Close the back of a robot's wrist body, where the last motor's plugs and leads come out. This area must be IP54.

Datum is the centre of the body's flat rear face, which is about 96 mm wide and 88 mm high with rounded corners. It has four M4 threads, 74 mm apart across and 68 mm in height. A rubber gasket lies on it, 1.25 mm thick when pressed. The leads bend round up to 25 mm behind the face.

The body tilts in a fork, about an axis 48 mm in front of the face. Everything must stay within 100 mm of that axis and within 54 mm to each side of the datum. Blocks and pallet boards may knock it. It is opened to unplug the motor. The body is cast aluminium from our own foundry. One per robot, 400 a year.

Knocks call for metal, and the foundry already pours aluminium for the body, so the cap is sand-cast in A356 and painted. The rim is cast upward with 2 mm of stock and then faced, because the gasket needs a flat seat.

The cap is 94 by 87 mm and 32 mm high. With a 4 mm roof it is 28 mm deep inside, and the gasket adds 1.25 mm to the room for the leads. A plain box of that height would swing its upper edges wide. Rounding them to 14 mm keeps the sweep to about 87 mm from the tilt axis.

The opening is 84 by 76 mm, but its corners are rounded to 30 mm against 20 mm outside. That leaves metal in the corners for the screws. Their heads sit 17 mm above the rim in pockets that open outward at the corners, so M4 x 25 screws are long enough and nothing projects.

CAD program (CadQuery, mm):

```python
"""Tilt cap. The origin is the centre of its faced rim, 1.25 mm behind the datum; x runs across the body, and z away from it."""

import cadquery as cq

CLEARANCE = 4.5
COUNTERBORE = 8
DRAFT = 2
RIM_STOCK = 2


def oblong(length, width, radius):
    """A rounded rectangle."""
    return cq.Sketch().rect(length, width).vertices().fillet(radius)


def pad(outline, start, end, draft, crown):
    """That outline extruded from start to end; it narrows by the draft, and crown rounds its far edge."""
    return (
        cq.Workplane("XY", origin=(0, 0, start))
        .placeSketch(outline)
        .extrude(end - start, taper=draft)
        .faces(">Z")
        .edges()
        .fillet(crown)
    )


COVER_WALL = 4
TILT_CAP, TILT_CAP_INSIDE, TILT_CAP_HEIGHT = oblong(94, 87, 20), oblong(84, 76, 30), 32
spots = [(37, -34), (37, 34), (-37, 34), (-37, -34)]
grip = 17  # what the screws clamp

skin = pad(TILT_CAP, -RIM_STOCK, TILT_CAP_HEIGHT, DRAFT, crown=14)
room = pad(TILT_CAP_INSIDE, -RIM_STOCK, TILT_CAP_HEIGHT - COVER_WALL, DRAFT, crown=10)
stock = cq.Workplane("XY").rect(120, 120).extrude(-2 * RIM_STOCK)
holes = cq.Workplane("XY").pushPoints(spots).circle(CLEARANCE / 2).extrude(grip)

cap = skin.cut(room).cut(stock).cut(holes)

# Pockets for the screws' heads, each open toward its angle.
run = 14
r = COUNTERBORE / 2 + 0.3
for (x, y), angle in zip(spots, (-45, 45, 135, 225)):
    scallop = (
        cq.Workplane("XY", origin=(x, y, grip))
        .transformed(rotate=(0, 0, angle))
        .center(run / 2, 0)
        .slot2D(run + 2 * r, 2 * r)
        .extrude(TILT_CAP_HEIGHT - grip)
    )
    cap = cap.cut(scallop)

result = cap
```
